Two hollow aluminium beams in a drone carry cables from tail to nose. The cables leave at sawn, sharp ends. A plug near each end must hold them clear of the metal.

- Cable chamber: 15.9 mm wide, 40.2 mm high, corners R1.
- One beam carries a heavy supply bundle, to be gripped at 11 mm diameter, 8 mm above the chamber's middle.
- The other carries a thin signal bundle, to be gripped at 3.8 mm, 10 mm below the middle.
- Both lie midway across the width.
- One part must serve all four places, so that assemblers cannot mix them up.
- It is pushed in by hand and must stay put under vibration, with some damp and chemical mist.
- Quantity: 40,000 a year.

A flat plug is enough here, so I cut it from 3 mm EPDM sheet on a steel-rule die. EPDM stands the damp, and its edges are soft on cable jackets.

The outline is 0.4 mm larger than the chamber all round, 16.7 × 41.0 mm. The squeeze holds it in place without glue or a groove in the beam.

Both holes are in every plug: 11 mm at 8 mm above the middle and 3.8 mm at 10 mm below. That gives one part for four places. The cost is an open hole in each, so the plug supports cables but does not seal the beam. The large hole leaves 2.8 mm of rubber on each side, and 10.6 mm remains between the holes.

The part in build123d (millimetres):

```python
"""Beam bung."""

import math
from functools import cache
from build123d import *

DRAFT = 1.0
BEAM_IN = 144
BEAM_OUT = 174
BEAM_H = 45
BOLT_Y = 167.5
BUNG_SHEET = 3
BEAM_BUNG_HOLES = [(8, 11), (-10, 3.8)]


def tan(degrees):
    return math.tan(math.radians(degrees))


def box_plan(x0, x1, y0, y1):
    return [(x0, y0), (x1, y0), (x1, y1), (x0, y1)]


def outline(points, r=0.0, inset=0.0, z=0.0):
    """A face from corners (x, y) or (x, y, radius), moved in by inset."""
    corners = [Vector(p[0], p[1], z) for p in points]
    turn = math.copysign(1, sum(a.X * b.Y - b.X * a.Y for a, b in zip(corners, corners[1:] + corners[:1])))
    bends = []
    for k, p in enumerate(corners):
        into, away = (p - corners[k - 1]).normalized(), (corners[(k + 1) % len(corners)] - p).normalized()
        sweep = math.atan2(into.cross(away).Z, into.dot(away))
        p += Vector(-(into + away).Y, (into + away).X) * (turn * inset / (1 + into.dot(away)))
        radius = points[k][2] if len(points[k]) > 2 else r
        radius = radius and max(radius - inset * turn * math.copysign(1, sweep), 0.3)
        reach = radius * math.tan(abs(sweep) / 2)
        bends.append((p - into * reach, p + (away - into).normalized() * (radius / math.cos(sweep / 2) - radius), p + away * reach) if radius else (p, None, p))
    edges = []
    for (start, middle, end), following in zip(bends, bends[1:] + bends[:1]):
        if middle is not None:
            edges.append(Edge.make_three_point_arc(start, middle, end))
        if (following[0] - end).length > 1e-5:
            edges.append(Edge.make_line(end, following[0]))
    return Face(Wire(edges))


def tiers(levels, r=0.0, inset=0.0):
    """A solid through levels (z, plan) or (z, plan, inset)."""
    body = Solid.make_loft([outline(level[1], r, inset + sum(level[2:]), level[0]).outer_wire() for level in levels], ruled=True)
    flat = lambda face: face.geom_type == GeomType.BSPLINE and face.is_planar
    return Solid(Shell([Face(Wire.make_polygon([e @ 0 for e in face.outer_wire().order_edges()])) if flat(face) else face for face in body.faces()]))


def prism(plan, z0, z1, r=0.0, draft=DRAFT, inset=0.0):
    """A plan carried from z0 to z1, narrowing by its draft."""
    if not draft:
        return Solid.extrude(outline(plan, r, inset, z0), (0, 0, z1 - z0))
    return tiers([(z0, plan), (z1, plan, abs(z1 - z0) * tan(draft))], r, inset)


def pad(plan, z0, z1, r=0.0, draft=DRAFT, inset=0.0, on=Plane.XY, mode=Mode.ADD):
    add(on * prism(plan, z0, z1, r, draft, inset), mode=mode)


def rod(a, b, d, d_end=None):
    a, b = Vector(a), Vector(b)
    axis, length = Plane(a, z_dir=b - a), (b - a).length
    return Solid.make_cylinder(d / 2, length, axis) if d_end in (None, d) else Solid.make_cone(d / 2, d_end / 2, length, axis)


def bosses(spots, d, z0, z1, draft=DRAFT, on=Plane.XY, mode=Mode.ADD):
    add([on * rod((x, y, z0), (x, y, z1), d, d - 2 * abs(z1 - z0) * tan(draft)) for x, y in spots], mode=mode)


def holes(spots, d, z0, z1, draft=0.0, on=Plane.XY):
    bosses(spots, d, z0, z1, draft, on, Mode.SUBTRACT)


def make_bung(plan, r, lead_holes):
    """Rubber sheet, a little larger than its window; lead_holes: (x, y, bore)."""
    with BuildPart() as bung:
        pad(plan, 0, BUNG_SHEET, r, 0, inset=-0.4)
        for x, y, d in lead_holes:
            holes([(x, y)], d, 0, BUNG_SHEET)
    return bung.part


BEAM_Y = (BEAM_IN + BEAM_OUT) / 2
BEAM_CHAMBERS = [box_plan(BEAM_IN - BEAM_Y + 1.6, BOLT_Y - BEAM_Y - 6, 2.4 - BEAM_H / 2, BEAM_H / 2 - 2.4), box_plan(BOLT_Y - BEAM_Y - 4.4, BEAM_OUT - BEAM_Y - 1.6, 2.4 - BEAM_H / 2, BEAM_H / 2 - 2.4)]
CHAMBER_HALF = (BEAM_CHAMBERS[0][1][0] - BEAM_CHAMBERS[0][0][0]) / 2


@cache
def make_beam_bung():
    """Holds the cables off the beam's sawn edges."""
    return make_bung(box_plan(-CHAMBER_HALF, CHAMBER_HALF, BEAM_CHAMBERS[0][0][1], BEAM_CHAMBERS[0][2][1]), 1, [(0, z, d) for z, d in BEAM_BUNG_HOLES])


result = make_beam_bung()
```
